We need a shelf for the electronics inside a spraying drone's hub. Datum is the middle of the shelf, x to the side, y along the machine. It stands on four M3 standoffs at x ±52, y ±62. Two cases are taped on top: a flight controller, 72 x 46 x 14 mm, centred at y -22, and a receiver, 52 x 40 x 12 mm, centred at y 26.

Their plugs are in the ends that face ±x. Eight leads on the -x side and five on the +x side turn down at about x ±50, between y -37 and 26, and go through a 132 mm round hole in the plate 8 mm below. The canopy's inside is 19 mm above the standoffs' tops at the controller's corners. The cases weigh 122 g, so a 3 g landing puts under 4 N on the shelf. It's dry in there. 200 a year.

The load is next to nothing, so headroom and lead routing decide the shape. A flat plate routed from 2 mm phenolic laminate needs no tool at 200 a year. With the 14 mm controller on it, it leaves about 3 mm under the canopy, less the tape.

The plate is 124 x 140 mm with 8 mm corners, which leaves at least 6 mm of material outside the 3.4 mm screw holes at x ±52, y ±62.

A slot 96 mm long and 16 mm wide lies along each side at x ±48. It starts at x 40, 4 mm beyond the controller's end, so the case is fully supported and its leads can turn straight down. The slots run to y ±48 and so cover every lead. A 6 mm strip remains outside each. Two further slots, 60 x 14 mm, lie at y ±56, clear of both cases.

The part in CadQuery (millimetres):

```python
"""Deck."""

import cadquery as cq

CLEAR = {2.5: 2.9, 3: 3.4, 4: 4.5}


def corners(x, y):
    return [(x, y), (-x, y), (-x, -y), (x, -y)]


DECK_SIZE = (124, 140)
DECK_T = 2
DECK_SCREWS = corners(52, 62)
DECK_SLOT_X = 48


def make_deck():
    return (
        cq.Workplane("XY")
        .box(*DECK_SIZE, DECK_T, centered=(True, True, False))
        .edges("|Z")
        .fillet(8)
        .faces(">Z")
        .workplane(origin=(0, 0, 0))
        .pushPoints([(-DECK_SLOT_X, 0), (DECK_SLOT_X, 0)])
        .slot2D(96, 16, 90)
        .cutThruAll()
        .pushPoints([(0, -56), (0, 56)])
        .slot2D(60, 14)
        .cutThruAll()
        .pushPoints(DECK_SCREWS)
        .hole(CLEAR[3])
    )


result = make_deck()
```
